In a rotary sprayer, liquid is fed between a spinning 84 mm acetal disc and the ring-shaped lid described here, and leaves as drops at the rim. The lid joins the disc on sixteen radial vanes that run from radius 25 to 41.5 mm; their edges are the datum plane. On the lance side, a fixed nozzle boss reaches out to radius 22.3 mm and ends 3.5 mm before the datum, while its tube, out to radius 20.8 mm, passes 1 mm beyond it. The lance itself ends 6.4 mm before the datum. Disc and lid turn at up to 14,000 rpm in farm chemicals. The maker needs 60,000 lids a year.

The lid is moulded in acetal, like the disc, so the two weld together along the vanes with no screws to unbalance them. Acetal also takes up little water and holds its size.

The rim runs at 0.042 m × 1,466 rad/s = 62 m/s. A free ring at that speed carries about 1,410 × 62² = 5.4 MPa, so a plate 1.6 mm thick is ample.

The throat is about 47 mm across. It clears the nozzle boss by 1.2 mm all round, which keeps the opening narrow. A collar runs 4 mm toward the lance, guides stray liquid back inside, and stops 2.4 mm short of the fixed end.

On the vane side a lip 1 mm high, 24.9 mm in outer radius, fits just inside the vanes' inner ends. It centres the lid for welding.

CAD program (build123d, mm):

```python
"""Disc lid. z runs from the lance toward the disc; the datum, the plane of the vanes' edges, is z = 293.5."""

from build123d import *

DISC_D = 84
DISC_Z = 297
DISC_GAP = 3.5


def outline(corners, r=0):
    """A polygon of (x, y) or (x, y, radius) corners."""
    if sum(a[0] * b[1] - a[1] * b[0] for a, b in zip(corners, [*corners[1:], corners[0]])) < 0:
        corners = corners[::-1]
    with BuildSketch() as sketch:
        Polygon(*[c[:2] for c in corners], align=None)
        for corner in corners:
            if radius := (corner[2] if len(corner) > 2 else r):
                fillet(sketch.vertices().sort_by_distance((*corner[:2], 0))[0], radius)
    return sketch.face()


def turned(profile, on=Plane.XY):
    """A profile of (radius, z) corners, revolved about a plane's normal."""
    return on.location * revolve(Plane.XZ * outline(profile), Axis.Z, mode=Mode.PRIVATE).solid()


z = DISC_Z - DISC_GAP
with BuildPart() as lid:
    add(turned([(23.8, z + 1), (23.5, z - 4), (25.2, z - 4), (27, z - 1.6), (DISC_D / 2, z - 1.6), (DISC_D / 2, z), (24.9, z), (24.9, z + 1)]))

result = lid.part
```
